In a ball nut, each outer circuit is a single turn. Something must lift its balls over the screw's land and set them back one lead. Take x from the nut's middle and heights from the screw's axis.

- Screw: 8 mm across, right-hand, lead 2 mm. Balls: 1.2 mm on an 8.3 mm circle. The circuit is centred at x = 7 and crosses over at the top.
- Pocket in the nut body: obround, 7 wide and 5 high, centred at height 5, from x 4.5 to the end face at x 23, with a 0.5 radius in the corners of its floor. It breaks into the nut bore, which is 8.5 mm up to x 10 and 10 mm beyond, through a mouth 5.5 to 6.4 wide.
- A cap closes the pocket at x 23. It delivers grease on the centreline from height 5.9 up to the pocket's top at 7.5, which must reach the nut.
- The screw turns at up to 3,000 rpm; the part carries no thrust.
- 3,000 a year, grease-lubricated.

Balls slide and knock through the crossover, so the part is acetal: slippery, tough and easily moulded in this S shape. It is parted along its widest line.

The channel has a 0.7 mm radius round a ball of 0.6 mm radius. It lifts the ball's centre by 0.55 mm, to 4.7 mm from the axis, so the ball passes 0.1 mm over the land. The walls flare by only 8 degrees. They push the ball up the screw's flank, where flatter walls would wedge it.

The body is 6.9 x 4.9 mm, 0.1 under its pocket, and too wide for the mouth, so it can't drop onto the screw. At 18.45 mm long it reaches the cap, which holds it in without a fastener.

A groove 1.2 mm wide along its back and down its tip carries grease into the nut. A flat 0.2 mm deep on one side makes room for the gate mark.

CAD program (CadQuery, mm):

```python
"""End deflector. The crossover of an outer circuit, on a stem that the end cap holds in. The pocket's narrow mouth keeps it off the screw.

x counts from the nut's middle. The screw's axis lies at z = 15.5: take that off z to get the brief's heights."""

import math
import cadquery as cq

LEAD_IN = 0.3
MOULD_PLAY = 0.1  # between part and pocket, over the whole width and height; half of it at the cap
AXIS_Z = 15.5
LEAD = 2
NUT_BALL_D, BALL_CIRCLE_D = 1.2, 8.3
BODY_L = 46
NUT_BORE_D = 8.5
INNER_X = LEAD
OUTER_X = 3.5 * LEAD
CIRCUITS = [(OUTER_X, 180), (INNER_X, 0), (-INNER_X, 0), (-OUTER_X, 180)]  # place, and the crossover's angle from straight down
POCKET_TOP = 12.2
END_POCKET_W, END_POCKET_H, END_POCKET_X, END_POCKET_Z = 7, 5, 4.5, AXIS_Z + 5  # the pocket's width and height, its floor's x from the nut's middle, and its centre's z
GATE_FLAT_DEPTH = 0.2  # a flat along one side of an end deflector makes room for its gate mark
CROSSOVER_R, CROSSOVER_LIFT = 0.7, 0.55
CROSSOVER_FLARE = 8  # the walls stand as steep as the mould allows, so that they push a ball up the screw's flank and don't wedge it
CROSSOVER_ANGLE = math.degrees(math.acos((AXIS_Z - POCKET_TOP) / (BALL_CIRCLE_D / 2)))
DUCT_W = 1.2
DUCT_DEPTH = 0.6


def circuit_point(angle):
    """A ball's centre in a nut circuit, at an angle from straight down. Within the crossover it climbs the land and drops back one lead."""
    angle = (angle + 180) % 360 - 180
    t = min(max((angle + CROSSOVER_ANGLE) / (2 * CROSSOVER_ANGLE), 0), 1)
    r = BALL_CIRCLE_D / 2 + CROSSOVER_LIFT * math.sin(math.pi * t)
    x = LEAD * (angle / 360 + math.cos(math.pi * t) / 2)
    return cq.Vector(x, r * math.sin(math.radians(angle)), AXIS_Z - r * math.cos(math.radians(angle)))


def circuit_place(circuit, x, angle):
    """Moves a circuit along the screw, and turns it about it."""
    return circuit.rotate((0, 0, AXIS_Z), (1, 0, AXIS_Z), angle).translate((x, 0, 0))


def crossover():
    """Cutter for a deflector's S-shaped channel: a U, open toward the screw, lofted along the balls' way."""
    flare = math.radians(CROSSOVER_FLARE)
    y, z = CROSSOVER_R * math.cos(flare), CROSSOVER_R * math.sin(flare)
    rim = (y + NUT_BALL_D * math.sin(flare), NUT_BALL_D * math.cos(flare) - z)
    sections = []
    for angle in range(-60, 61, 10):
        at, ahead = circuit_point(angle), circuit_point(angle + 5) - circuit_point(angle - 5)
        inward = cq.Vector(0, -at.y, AXIS_Z - at.z)
        channel = (
            cq.Workplane(cq.Plane(at, inward.cross(ahead), ahead))
            .moveTo(-y, -z)
            .threePointArc((0, -CROSSOVER_R), (y, -z))
            .lineTo(*rim)
            .lineTo(-rim[0], rim[1])
            .close()
        )
        sections.append(channel.val())
    return cq.Workplane(obj=cq.Solid.makeLoft(sections))


length, half = BODY_L / 2 - END_POCKET_X - MOULD_PLAY / 2, (END_POCKET_W - MOULD_PLAY) / 2
deflector = (
    cq.Workplane("YZ", origin=(END_POCKET_X, 0, END_POCKET_Z))
    .slot2D(2 * half, END_POCKET_H - MOULD_PLAY)
    .extrude(length)
    .faces("<X")
    .chamfer(LEAD_IN)
)
deflector = deflector.cut(cq.Workplane("YZ", origin=(0, 0, AXIS_Z)).circle(NUT_BORE_D / 2).extrude(BODY_L))
deflector = deflector.cut(circuit_place(crossover(), *CIRCUITS[0]))

# the nut's grease duct, along the back and down the tip
duct_z = END_POCKET_Z + END_POCKET_H / 2 - DUCT_DEPTH
deflector = deflector.cut(
    cq.Workplane("XY", origin=(END_POCKET_X, 0, duct_z))
    .box(length, DUCT_W, DUCT_DEPTH, centered=(False, True, False))
)
deflector = deflector.cut(
    cq.Workplane("XY", origin=(END_POCKET_X, 0, duct_z - END_POCKET_H))
    .box(DUCT_DEPTH, DUCT_W, END_POCKET_H, centered=(False, True, False))
)
deflector = deflector.cut(
    cq.Workplane("XY", origin=(END_POCKET_X + length / 2, half, END_POCKET_Z))
    .box(length, 2 * GATE_FLAT_DEPTH, END_POCKET_H)
)

result = deflector
```
